Where a drone's 16 mm cross tube passes over a 16 mm rail at right angles, this part joins the two and supports a corner of the battery bay. From the cross tube's axis, the rail's axis is 19 mm lower and the bay's floor 11 mm higher; an M4 bolt comes up through the rail and into the bay, 15 mm to the side of the cross tube, which must not be drilled. The hose hangs on the rails and pulls one joint down with up to 240 N, the bay adds 50 N from above, all in spray, and 400 joints are needed a year.

Two crossing bores, a slit and a bolt hole in one small block would need several set-ups on a mill. Printed in PA12 they come in one piece without a tool, which suits 400 a year, and nylon doesn't corrode.

The block is 24 mm wide, 34 mm long and 41 mm high. One bolt does three jobs: it holds the bay, locks the rail, through which it passes, and closes a 1.5 mm slit beside the cross tube. That pinches the tube without a hole in it. The cross tube's bore is therefore a plain 16 mm, while the rail's has 0.2 mm of play for sliding in.

Between the tube's bore and the bolt hole 4.8 mm of nylon remains. On the unslit side the wall is 4 x 24 mm. If it carried all 240 N alone, it would see a direct stress of only 2.5 MPa, but the pull acts at the tube's axis, 10 mm from the wall's middle, and these 2400 N mm add 37.5 MPa of bending. The sum of 40 MPa is too near the 48 MPa or so at which printed PA12 breaks. The wall must therefore not be left to hold the hose alone: the bolt has to share the load across the slit, and needs a lock nut so that it stays tight. The lower edges are chamfered by 5 mm.

CAD program (FreeCAD, mm):

```python
"""Cross clamp. Joins a cross tube (x) and a rail (y) under the bay, whose bolt pinches the slit toward +y; z from the cross tube's axis."""

import FreeCAD as App
import Part
from FreeCAD import Vector

CLEAR = {2.5: 2.9, 3: 3.4, 4: 4.5, 5: 5.5}  # ISO 273 medium clearance holes
SLIP = 0.2  # a printed bore over its tube
SLIT = 1.5  # in printed clamps
CROSS_D = 16
CROSS_Z = 483
RAIL_Z = 464
CROSS_CLAMP_W, BAY_BOLT_OFF, CROSS_CLAMP_END = 24, 15, 22  # the bay's bolt passes beside the cross tube, which is pinched and not drilled
BAY_Z = 494
X = Vector(1, 0, 0)
Y = Vector(0, 1, 0)
Z = Vector(0, 0, 1)


def rod(at, along, d, length):
    return Part.makeCylinder(d / 2, length, Vector(*at), along)


def block(xs, ys, zs):
    size = [b - a for a, b in (xs, ys, zs)]
    return Part.makeBox(*size, Vector(xs[0], ys[0], zs[0]))


def about(width):
    return (-width / 2, width / 2)


rail, top, back = RAIL_Z - CROSS_Z, BAY_Z - CROSS_Z, -CROSS_CLAMP_W / 2
bottom = rail - top

clamp = block(about(CROSS_CLAMP_W), (back, CROSS_CLAMP_END), (bottom, top))
lower_edges = [
    e for e in clamp.Edges
    if abs(e.CenterOfMass.z - bottom) < 0.01 and abs(abs(e.CenterOfMass.x) - CROSS_CLAMP_W / 2) < 0.01
]
clamp = clamp.makeChamfer(5, lower_edges)
clamp = clamp.cut(rod((back, 0, 0), X, CROSS_D, CROSS_CLAMP_W))
clamp = clamp.cut(block(about(CROSS_CLAMP_W), (0, CROSS_CLAMP_END), about(SLIT)))
clamp = clamp.cut(rod((0, back, rail), Y, CROSS_D + SLIP, CROSS_CLAMP_END - back))
clamp = clamp.cut(rod((0, BAY_BOLT_OFF, bottom - 1), Z, CLEAR[4], top - bottom + 2))

result = clamp.removeSplitter()
Part.show(result)
```
